A welding table stands on four legs, which customers take off to use it on a bench. One design should serve all four corners.

Measure down from the underside of the table's top, and inward from the two outer faces of the stub leg, a bent corner that hangs 103 mm down. It has M6 threads in both faces, 20 mm in from the corner, at 50 and 90 mm down. Clamp hooks swing through the first 9 mm under the top. At 626 mm down, two braces lie in the same planes as the stub's faces, each with a 7 mm hole 20 mm in. At 820 mm down comes a 28 mm square foot plate, with its levelling foot 12 mm in from both planes.

Each leg carries about 650 N, and people also push the table sideways. Workshop floors, with spatter. Quantity: 12,000 a year.

The leg wraps the stub's corner from outside, so an L section fits both threaded faces and is stiff in both directions. Its two wings are alike, which lets one part serve every corner.

It is 2 mm S235 sheet, blanked and pierced in one stroke and then bent; 12,000 a year justifies the die. The 7 mm holes for M6 screws lie 22 mm from the outer faces: 20 mm plus the sheet. Their edges are 14.5 mm from the bend, so bending does not pull them oval.

The wings are 58 mm wide down to 150 mm, past both rows of upper screws, because a sideways push bends the leg most at that joint. From there they taper to 26 mm, which stands within the 28 mm foot plate. The leg starts 10 mm under the top and so clears the hooks by 1 mm. Powder coating protects it from rust.

CAD program (CadQuery, mm):

```python
"""Leg. The origin is its outer corner, 2 mm outside both of the stub's faces and level with the underside of the table's top; z points up."""

import cadquery as cq

LEG_T, LEG_H, LEG_TOP_W, LEG_FOOT_W, LEG_STRAIGHT = 2, 820, 58, 26, 150
TOE_ROOM = 10  # the leg starts so far under the table's top, clear of the clamp hooks
BLANK_R = 1.5  # corners of stamped blanks
SCREW_HOLE = 7
SCREW_IN, SCREW_DROPS, BRACE_DROP = 22, (50, 90), 626  # from the leg's outer corner and the underside of the table's top
DIAGONAL = (1, -1, 0)

LEG_WING = [(2 * LEG_T, TOE_ROOM), (LEG_TOP_W, TOE_ROOM), (LEG_TOP_W, LEG_STRAIGHT), (LEG_FOOT_W, LEG_H), (2 * LEG_T, LEG_H)]
drops = (*SCREW_DROPS, BRACE_DROP)

wing = (
    cq.Workplane(cq.Plane(origin=(0, 0, 0), xDir=(1, 0, 0), normal=(0, 1, 0)))
    .polyline(LEG_WING)
    .close()
    .pushPoints([(SCREW_IN, drop) for drop in drops])
    .circle(SCREW_HOLE / 2)
    .extrude(LEG_T)
    .edges("|Y and >Z")
    .edges(">X")
    .fillet(BLANK_R)
    .edges("|Y and <Z")
    .edges(">X")
    .fillet(BLANK_R)
)

bend = (
    cq.Workplane("XY", origin=(2 * LEG_T, 2 * LEG_T, -TOE_ROOM))
    .circle(2 * LEG_T)
    .circle(LEG_T)
    .extrude(TOE_ROOM - LEG_H)
    .intersect(cq.Workplane("XY").rect(2 * LEG_T, 2 * LEG_T, centered=False).extrude(-LEG_H))
)

result = bend.union(wing).union(wing.mirror(DIAGONAL))
```
